A polished 28 mm column rises through a 31 mm hole in the painted sheet deck of a laboratory machine. Design the piece that closes the gap, so that spilled liquid on the deck can't run down inside, where there is mains wiring. It has to slide down over the column's top end after the deck is in place, without scratching it, and it is in full view and wiped every day. On its way down it passes two holes in the column, both centred 15 mm below that end: one of 16 mm for a cable in front, and one of 3.6 mm for a screw at the back. It carries no load. We make 300 machines a year, one in each.

Liquid has two ways in: along the column and under the ring. For the first, an O-ring of 27 x 1.5 sits in an inside groove 30.4 across. That leaves 1.2 mm for the 1.5 cord, a squeeze of 20%. For the second, the 38 mm outside overlaps the 31 mm hole by 3.5 mm all round, enough for a bed of silicone.

The bore is 28.1, so the ring passes down the column with 0.05 mm a side, and both its ends are chamfered to spare the polish. The O-ring is stretched from 27 to 28 mm, so it dips into the column's cable hole as it passes, and a sharp edge there would nick it and let liquid through. The outer edges of both holes must be rounded to 0.5 mm before the ring goes on, and the cord lightly greased. Height is 4 mm: the 2 mm groove with a 1 mm land on each side. It is turned, bored and grooved from 6061 bar in one chucking, faced in a second, and anodised black. The top edge has a 0.3 mm chamfer for the wiping hand.

The part in build123d (millimetres):

```python
"""Foot ring."""

import math
from build123d import *

COLUMN_BORE = 28.1
RING_D, RING_H, RING_EDGE = 38, 4, 0.3
RING_GROOVE_D = 30.4
RING_GROOVE_W = 2


def steps(*lengths):
    """The outline of a turned piece from (diameter, from, to, chamfer at from, chamfer at to), as (radius, z)."""
    points = []
    for d, start, end, first, last in lengths:
        way = math.copysign(1, end - start)
        points += [(d / 2 - first, start), (d / 2, start + way * abs(first))] if first else [(d / 2, start)]
        points += [(d / 2, end - way * abs(last)), (d / 2 - last, end)] if last else [(d / 2, end)]
    return points


def half_section(outside, inside=None):
    """The sketch that is revolved: an outline and its bore, both running the same way."""
    inside = inside or [(0, outside[0][1]), (0, outside[-1][1])]
    with BuildSketch(Plane.XZ) as section:
        Polygon(*outside, *inside[::-1], align=None)
    return section.sketch


RING_OUT = steps((RING_D, RING_H, 0, RING_EDGE, 0))
RING_IN = steps((COLUMN_BORE, RING_H, 0, -0.2, -0.2))

with BuildPart() as ring:
    revolve(half_section(RING_OUT, RING_IN), Axis.Z)
    with Locations((0, 0, RING_H / 2)):
        Cylinder(RING_GROOVE_D / 2, RING_GROOVE_W, mode=Mode.SUBTRACT)

result = ring.part
```
